This piece joins one end of a welding positioner's cradle to the trunnion that it tilts on. Sizes are from the tilt axis.

- Above it is the cradle plate, 30 mm thick and 870 mm long, with its underside 55 mm over the axis. The cheek's outer face is flush with the plate's edge.
- Two webs, 20 mm thick, meet the inner face. They stand 110 to 130 mm either side of the axis and reach from the plate to 65 mm below the axis. They are cut to suit the cheek.
- The trunnion, 79.95 mm in diameter, enters 70 mm deep from outside. A screw through it pulls on a 92 mm washer against the inner face.
- Worst load: 50 kN across the trunnion, acting 31.5 mm outside the outer face.
- The cradle is a weldment, painted afterwards. 20 a year.

The trunnion is a stub, so its load tries to lever it out of the bore. Over a 70 mm seat the mean pressure is 50,000 / (80 × 70) = 9 MPa, and the levering adds 51 at the edge. A 50 mm seat would raise the total from 60 to about 97 MPa. That settles 75 mm plate, which also leaves 5 mm beyond the trunnion's end, so the washer pulls on the cheek and not on the trunnion.

The outline is flame-cut from S355, which welds soundly to plate and webs if the cheek is first preheated to about 110 °C. Welded cold, plate of 75 mm can crack beside the weld. It is 600 mm wide along the cradle plate, to give the weld length. It tapers to 300 mm at its foot, 80 mm below the axis, which still backs both webs over their full height.

The 80 mm bore is milled, with a 1 mm chamfer on the outside to lead the trunnion in.

CAD program (CadQuery, mm):

```python
"""Far cheek, drawn lying flat: Z is the tilt axis, Y points up to the cradle plate, and the outer face is at z = 0."""

import cadquery as cq

LEAD = 1  # chamfer on the bore's outer end
SEAT_D = 80
SECTOR_T = 75
PLATE_UNDER = 55
FAR_CHEEK_HALF, FAR_CHEEK_SIDE, FAR_CHEEK_FOOT = 300, 20, (150, -80)

half = [FAR_CHEEK_FOOT, (FAR_CHEEK_HALF, FAR_CHEEK_SIDE), (FAR_CHEEK_HALF, PLATE_UNDER)]

result = (
    cq.Workplane("XY")
    .polyline([*half, *[(-x, y) for x, y in reversed(half)]])
    .close()
    .extrude(SECTOR_T)
    .cut(cq.Workplane("XY").circle(SEAT_D / 2).extrude(SECTOR_T))
    .faces("<Z")
    .edges("%CIRCLE")
    .chamfer(LEAD)
)
```
